A turbomolecular pump hangs from its inlet flange under a chamber valve. The flange also holds down the pump's stators. Depths are from its top face.

- Valve: flat face for a JIS B 2290 VG200 flange, 300 mm across and 16 thick, eight 15 mm holes on a 270 mm circle, seal groove 225 to 241 mm across and 4.5 deep.
- Casing tube: stainless 304, 230 mm outside, 218 mm bore, bevelled 4 mm at the bore. It ends 14 mm down.
- Stator stack: its top face is 13 mm down, at radius 101 to 105 mm, and needs 60 kN of clamping. The stack is 217.6 mm across.
- Debris screen with frame: 219 mm across, 4.4 mm thick, four M3 screws on a 211 mm circle with heads 1.7 mm high. All must lie below the top face.

Keep 202 mm open for the gas. A rotor burst twists the flange with 26 kN m. It is baked at 120 °C. We build 400 pumps a year.

Valve, screen, stators and tube all meet in this ring. I turn it from 304, which welds to the tube and suits a baked vacuum.

An inward lip does two jobs. Its underside, 13 mm down, presses on the stator stack; its top, 6.5 mm down, carries the screen, whose screw heads then stay about 0.4 mm below the sealing face. That leaves the lip 6.5 mm thick. The 60 kN acts about 6 mm inside its root at 109 mm radius. Per millimetre of rim that is 88 N, so the lip bends with 6 × 88 × 6 / 6.5² = 75 MPa.

The M3 holes go right through the lip and trap no gas.

Underneath, a socket 2 mm deep centres the tube for welding. The weld pulls the ring out of flat and leaves a bead in the bore, where the stack has only 0.2 mm of room all round. A ring turned to its finished sizes first would have no stock to put that right. So it goes to the welder 17 mm thick, with 1 mm left on the top face, in the screen's recess and on the lip's underside. I ask the tube's designer to leave 1 mm in the tube's bore too, which is then 216 mm across. Once the tube is on, these faces and the bore are turned to their finished sizes; the seal groove and the holes are cut last.

In a burst each of the eight bolts takes 26 / 0.135 / 8 = 24 kN. An M12 bolt bears on the 16 mm thickness with 24,000 / (12 × 16) = 125 MPa.

The part in FreeCAD (millimetres):

```python
"""Inlet flange at its finished sizes. Z = 0 is its underside, and its top face is at Z = 16.

INLET_Z, FLANGE_Z and SHOULDER_Z are heights in the whole pump; only their differences count here.

The program builds the ring twice: blank is how it goes to the welder, result how it is finished once the tube is on.
"""

import math

import FreeCAD as App
import Part
from FreeCAD import Vector

PLAY = 0.05
INLET_Z = 330
TUBE_R = 115
BORE_R = 109
INLET_R = 101
SOCKET = 2
STOCK = 1  # stays on until the tube is welded on
FLANGE_R, FLANGE_T, FLANGE_HOLE, FLANGE_HOLES = 150, 16, 15, (135, 8, 22.5)
GROOVE_R = 112.5
GROOVE_W = 8
GROOVE_H = 4.5
FLANGE_Z = INLET_Z - FLANGE_T
SHOULDER_Z = FLANGE_Z + 3
SCREEN_R = 109.5
SCREEN_SEAT = 6.5
SCREEN_SCREWS = (105.5, 4, 0)


def turned(*corners, edge):
    """Revolves a half section, given anticlockwise as (radius, height); outside corners are chamfered."""
    points = [Vector(r, 0, z) for r, z in corners]
    section = []
    for before, point, after in zip(points[-1:] + points, points, points[1:] + points):
        come, go = (point - before).normalize(), (after - point).normalize()
        if come.cross(go).y < -0.999:
            section += [point - come * edge, point + go * edge]
        else:
            section.append(point)
    face = Part.Face(Part.makePolygon(section + section[:1]))
    return face.revolve(Vector(0, 0, 0), Vector(0, 0, 1), 360)


def flange_ring(stock=0):
    """The lip's underside is level with the socket's floor here, which leaves 1 mm on it until the bore is cut."""
    seat, seat_r, top = FLANGE_T - SCREEN_SEAT + stock, SCREEN_R + 0.5 - stock, FLANGE_T + stock
    return turned((TUBE_R + PLAY, 0), (FLANGE_R, 0), (FLANGE_R, top), (seat_r, top), (seat_r, seat), (INLET_R, seat), (INLET_R, SOCKET),
                  (TUBE_R + PLAY, SOCKET), edge=0.5)


def holes(hole_r, radius, count, start):
    """Drills for a circle of through holes."""
    drills = []
    for i in range(count):
        angle = math.radians(start + i * 360 / count)
        foot = Vector(radius * math.cos(angle), radius * math.sin(angle), -1)
        drills.append(Part.makeCylinder(hole_r, FLANGE_T + 2, foot))
    return drills


blank = flange_ring(STOCK)  # for the welder: no groove or holes yet

flange = flange_ring()
flange = flange.cut(Part.makeCylinder(BORE_R, SHOULDER_Z - FLANGE_Z))

groove_foot = Vector(0, 0, FLANGE_T - GROOVE_H)
groove = Part.makeCylinder(GROOVE_R + GROOVE_W, GROOVE_H + 1, groove_foot)
groove = groove.cut(Part.makeCylinder(GROOVE_R, GROOVE_H + 1, groove_foot))
flange = flange.cut(groove)

for drill in holes(FLANGE_HOLE / 2, *FLANGE_HOLES) + holes(1.5, *SCREEN_SCREWS):
    flange = flange.cut(drill)

result = flange.removeSplitter()
Part.show(result)
```
